Each machine has two tool heads whose height is trimmed by hand, ±15 mm, with a vertical screw. Design the bar that holds this screw above the head. If the head's locks slip, the full working push of 2,000 N comes up through the screw into your part.

Positions are from the centre line of the carrier plate's front face:
- M6 threads in the plate at ±22 and ±90 mm, all at one height. The plate ends 9 mm above them.
- The screw's axis is 15 mm in front of the face. Its plain shank is 15.96 mm.
- A 24 mm shoulder on the screw bears from below, 12 mm under the level of the M6 threads. A 28 mm collar is clamped on above.
- A motor stands 54 mm in front of the face.

The screw must turn freely by hand. Workshop use, 120 a year.

The push acts 15 mm in front of the plate and tries to peel the bar off: 2,000 × 0.015 = 30 N m. The bar tips about the plate's upper edge, 9 mm above the screws, so they pull with 30 / 0.009 = 3.3 kN together. Four M6 screws carry that easily. The inner pair sits only 22 mm from the axis, where the load arrives.

The bar is S235, milled to 200 × 30 × 24 mm. The depth of 30 mm puts the trim screw in its middle and stays at least 24 mm clear of the motor. Its lower face is 12 mm under the screws, where the shoulder bears.

A plain 16 mm hole guides the shank along 24 mm with 0.04 mm of play. It turns only for trimming, so it needs no bush. The M6 heads are sunk into the front.

The model, in build123d:

```python
"""Bridge."""

from build123d import *

UP = (0, 0, 1)
FRONT = (0, -1, 0)
CLEAR = {4: 4.5, 5: 5.5, 6: 6.6, 8: 9, 10: 11, 12: 13.5}
COUNTERBORE = {5: 9.5, 6: 11, 8: 15, 10: 18}
CARRIER_W = 200
BRIDGE_H = 24
BRIDGE_D = 30
BRIDGE_SCREW_X = (-90, -22, 22, 90)
TRIM_Y = -15
TRIM_SHAFT = 16


def facing(way, spots, frame=Location()):
    """A place at each spot whose z points along way."""
    return [frame * Plane(origin=spot, z_dir=way).location for spot in spots]


CUT, HANGING = Mode.SUBTRACT, (Align.CENTER, Align.CENTER, Align.MAX)


def block(x, y, z, mode=Mode.ADD):
    """A box between two values on each axis; one value stands for a size about zero."""
    spans = [sorted(v) if isinstance(v, (tuple, list)) else (-v / 2, v / 2) for v in (x, y, z)]
    with Locations(tuple(low for low, _ in spans)):
        Box(*(high - low for low, high in spans), align=Align.MIN, mode=mode)


def drilled(way, spots, d, depth):
    """Holes into a face that looks along way."""
    with Locations(*facing(way, spots)):
        Cylinder(d / 2, depth, align=HANGING, mode=CUT)


def counterbored(way, spots, m, depth, sunk=None):
    drilled(way, spots, CLEAR[m], depth)
    drilled(way, spots, COUNTERBORE[m], sunk or m + 1)


with BuildPart() as bridge:
    block(CARRIER_W, (-BRIDGE_D, 0), (0, BRIDGE_H))
    drilled(UP, [(0, TRIM_Y, BRIDGE_H)], TRIM_SHAFT, BRIDGE_H)
    counterbored(FRONT, [(x, -BRIDGE_D, BRIDGE_H / 2) for x in BRIDGE_SCREW_X], 6, BRIDGE_D)

result = bridge.part
```
